The last piece to go on a microscope objective closes its rear end round the light bundle and screens off stray light. It must come out again to give access to the nut below it.

It seats on a ledge in the brass barrel; heights count from there. The ledge lies in a counterbore, 17.1 mm in diameter and 0.6 mm deep. Below it the barrel has an internal thread, 16 x 0.5 mm, 7.3 mm long, but the nut's top is at -3.7 mm and must not be touched. 

The bundle is parallel and 5.76 mm wide. For points at the edge of the image it arrives up to 1.4 mm off centre; the iris, with its 6.2 mm bore, already clips it there, and some clipping here is accepted.

There is no load beyond tightening with a small pin tool. Indoors, dry, 2,000 pieces a year.

Screening asks for a small opening, and the bundle sets how small. At 6.3 mm it passes the 5.76 mm bundle on the axis with 0.27 mm to spare all round. Towards the image's edge the light reaches 1.4 + 2.88 = 4.3 mm from the axis and is clipped, as accepted.

The opening is only 1.2 mm long. Below it the part is hollowed to 12.0 mm, because a narrow bore through the full 4.4 mm would offer slanting light more wall to reflect from. Blackening dulls what is left.

It is turned from C360 brass, with thread, flange and opening in one chucking. The threaded end reaches 3.2 mm down, 0.5 mm short of the nut. A relief under the flange lets it seat flat on the ledge. The flange is 16.8 mm wide, 0.15 mm clear of the counterbore.

Two blind dimples, 1.0 mm wide and 0.6 mm deep, take the pin tool without letting light through.

The model, in build123d:

```python
"""Rear stop."""

from build123d import *

LEAD = 0.35             # chamfer at a thread's start
RELIEF_W, RELIEF_DROP = 1.2, 0.8    # thread relief: width, and depth on the diameter
EDGE = 0.15             # broken edge
REAR_THREAD = 16.0
STOP_D, STOP_TOP_D, STOP_H, STOP_BEVEL, STOP_BORE = 16.8, 15.4, 1.2, 0.6, 6.3
STOP_THREAD_L, STOP_HOLLOW_D = 3.2, 12.0
DIMPLE_D, DIMPLE_H, DIMPLE_PCD, DIMPLE_ANGLE = 1.0, 0.6, 13.5, -72


def barrel(d, bottom, top, edge=EDGE):
    """A cylinder with both edges broken."""
    return [(d - 2 * edge, bottom), (d, bottom + edge), (d, top - edge), (d - 2 * edge, top)]


REAR_STOP = (   # thread, relief, bevelled flange; hollow, opening
    barrel(REAR_THREAD, -STOP_THREAD_L, 0, LEAD)[:2]
    + [(REAR_THREAD, -RELIEF_W), (REAR_THREAD - RELIEF_DROP, RELIEF_DROP / 2 - RELIEF_W), (REAR_THREAD - RELIEF_DROP, 0),
       (STOP_D, 0), (STOP_D, STOP_H - STOP_BEVEL), (STOP_TOP_D, STOP_H)],
    [(STOP_HOLLOW_D, -STOP_THREAD_L), (STOP_HOLLOW_D, 0), (STOP_BORE, 0), (STOP_BORE, STOP_H)])


def turned(outside, bore):
    """The blank of a round piece: its half section, revolved."""
    with BuildPart() as blank:
        with BuildSketch(Plane.XZ):
            Polygon(*[(d / 2, z) for d, z in outside + bore[::-1]], align=None)
        revolve(axis=Axis.Z)
    return blank.part


outline = REAR_STOP
d = DIMPLE_D
depth = DIMPLE_H
pcd = DIMPLE_PCD
angle = DIMPLE_ANGLE

with BuildPart() as ring:
    add(turned(*outline))
    with Locations((0, 0, outline[0][-1][1])), PolarLocations(pcd / 2, 2, angle):
        Hole(d / 2, depth)

result = ring.part
```
